Design the deck that closes a small robot's body and carries its lidar and motor board. Positions are in mm from midway between the axles, y to the rear.

- Shell inside: 144 × 246, corners 23, centred at y = -2.
- Below: M4 threads at (±62, -74); plain 4.5 holes in the rear brackets at (±62, 94); pillars at (±63.5, 16) and (±6, 106.5), whose M3 screws come from above through the upper deck's feet.
- Lidar: three M2.5 threads on a 40 circle about (0, -88), at 30°, 150° and 270°. Its lead goes down near (0, -13).
- Board posts, M2.5: x = -35 and 23, y = 22.5 and 71.5.
- Underneath: adapter with four M2 threads, 15 × 20 apart about (29, 39.5); fuse holder, M3, at (-13, 33).
- Ten leads with plugs up to 18.5 across rise at (0, 82.5), and a USB-A plug at (-38.5, 102), without chafing.
- Warm air escapes upward.
- Payload 20 N at y = -44; up to 40 N on one side pillar.
- 1,000 a year.

A flat sheet does all of this: 2 mm 5052-H32, cut by laser and anodised, with 0.6 mm of gap to the shell. The payload sits between supports 124 mm apart. If only a 60 mm width of deck carries it, 20 × 124 / 4 = 620 N mm over 40 mm³ gives 16 MPa. The 40 N at a side pillar gives 40 × 90 × 78 / 168 = 1,670 N mm; over a 40 mm strip, less its hole, that is 70 MPa. The longest vent leaves only 10 mm of that strip. It lies 30 mm behind the front screw, where the moment is 40 × 78 / 168 × 30 = 557 N mm; over 6.7 mm³ that is 84 MPa, the highest of the three. The alloy yields above 160.

Two M4 screws hold the front. At the rear the pillar screws already hold the deck down, so the brackets there need only a sideways tie. The deck gets two 4.5 mm holes for pressed-in pins that drop into them.

Leads would chafe on a 2 mm edge. The bundle's hole is therefore 30 mm and the plug's 25 mm, which leaves room for rubber grommets with bores of 24 and 19. The lidar's lead has a slot of 28 × 8. Its edge is bare and would chafe this lead too, so the lead wears a split sleeve, 20 mm long and tied on where it passes the deck. The sleeve goes on after the lead's plug is through the slot. Fourteen slots, 3 mm wide, let the warm air out.

The model, in CadQuery:

```python
"""Main deck."""

import math
import cadquery as cq

SIDES = (1, -1)
SHEET = 2
WIDE_M2 = 2.4
WIDE_M25 = 2.9
CLEAR_M3 = 3.4
WIDE_M3 = 4
CLEAR_M4 = 4.5
BODY_W = 148
BODY_L = 250
BODY_R = 25
BODY_Y = -2  # the body's middle, from the middle between the axles
PLATE_GAP = 0.6  # floor and deck inside the welded and coated shell
VENT_X, VENT_Y, VENT_PITCH, VENT_W, VENT_LENGTHS = 49, -44, 6.2, 3, (14, 21, 26, 30, 26, 21, 14)
DECK_SCREW_X, DECK_SCREW_OFFSET, PILOT_OFFSET = 62, 6, 14  # offsets: from the axle
PILOT_HOLE = 4.5
DECK_SLOTS = [(0, -13, 28, 8, 0), (45, 70, 26, 10, 90), (-45, 70, 26, 10, 90), (-54, 48, 22, 6, 90)]  # x, y, length, width, angle; in the first, the lidar's lead wears a split sleeve
SPARE_HOLE, DECK_SPARES = 3, [(20, -52), (20, -25)]
GROMMET_Y = 82.5
GROMMET_HOLE = 30
SMALL_GROMMET_AT = (-38.5, 102)
SMALL_GROMMET_HOLE = 25
UPPER_REAR = 117
LEG_Y = 16
FOOT_SCREW = 10.5
REAR_SCREW_X = 6
FOOT_SCREWS = [(s * (BODY_W / 2 - FOOT_SCREW), LEG_Y) for s in SIDES] + [(s * REAR_SCREW_X, UPPER_REAR - FOOT_SCREW) for s in SIDES]
WHEELBASE = 160
FUSE_X = -24
FUSE_Y = 33
FUSE_EAR = 11
LIDAR_Y = -88
LIDAR_SCREW_RING = 20
LIDAR_SCREWS = [(LIDAR_SCREW_RING * math.cos(math.radians(a)), LIDAR_SCREW_RING * math.sin(math.radians(a))) for a in (30, 150, 270)]
ADAPTER_X, ADAPTER_Y, ADAPTER_PITCH_X, ADAPTER_PITCH_Y = 29, 39.5, 15, 20
ADAPTER_HOLES = [(x * ADAPTER_PITCH_X / 2, y * ADAPTER_PITCH_Y / 2) for x in SIDES for y in SIDES]
PCB_L = 85
PCB_HOLE_X = 58
PCB_HOLE_Y = 49
PCB_EDGE = 3.5
BOARD_X = 4
BOARD_Y = 47
BOARD_HOLES = [(PCB_EDGE - PCB_L / 2 + k * PCB_HOLE_X, s * PCB_HOLE_Y / 2) for k in (0, 1) for s in SIDES]


def mirrored(points):
    return [(s * x, y) for x, y in points for s in SIDES]


def shifted(points, dx, dy):
    return [(x + dx, y + dy) for x, y in points]


def body_plate(inset):
    return (
        cq.Workplane("XY", origin=(0, BODY_Y, 0))
        .rect(BODY_W - 2 * inset, BODY_L - 2 * inset)
        .extrude(SHEET)
        .edges("|Z")
        .fillet(BODY_R - inset)
    )


FUSE_SCREWS = [(FUSE_X + FUSE_EAR, FUSE_Y)]
ADAPTER_SCREWS = shifted(ADAPTER_HOLES, ADAPTER_X, ADAPTER_Y)
DECK_SCREWS = mirrored([(DECK_SCREW_X, DECK_SCREW_OFFSET - WHEELBASE / 2)])
REAR_PILOTS, FRONT_PILOTS = (mirrored([(DECK_SCREW_X, end * (WHEELBASE / 2 + PILOT_OFFSET))]) for end in SIDES)  # the front pair stays open
BOARD_SCREWS = shifted(BOARD_HOLES, BOARD_X, BOARD_Y)

deck = body_plate(SHEET + PLATE_GAP).faces(">Z").workplane(origin=(0, 0, 0))

for k, length in enumerate(VENT_LENGTHS):
    vents = mirrored([(VENT_X, VENT_Y + (k - len(VENT_LENGTHS) // 2) * VENT_PITCH)])
    deck = deck.pushPoints(vents).slot2D(length, VENT_W).cutThruAll()

for x, y, length, width, angle in DECK_SLOTS:
    deck = deck.pushPoints([(x, y)]).slot2D(length, width, angle).cutThruAll()

for places, diameter in ((DECK_SCREWS, CLEAR_M4), (FOOT_SCREWS, WIDE_M3), (FUSE_SCREWS, CLEAR_M3), (FRONT_PILOTS, PILOT_HOLE), (mirrored(DECK_SPARES), SPARE_HOLE),
                         ([*BOARD_SCREWS, *shifted(LIDAR_SCREWS, 0, LIDAR_Y)], WIDE_M25), (ADAPTER_SCREWS, WIDE_M2),
                         ([(0, GROMMET_Y)], GROMMET_HOLE), ([SMALL_GROMMET_AT], SMALL_GROMMET_HOLE),
                         (REAR_PILOTS, PILOT_HOLE)):
    deck = deck.pushPoints(places).circle(diameter / 2).cutThruAll()

result = deck
```
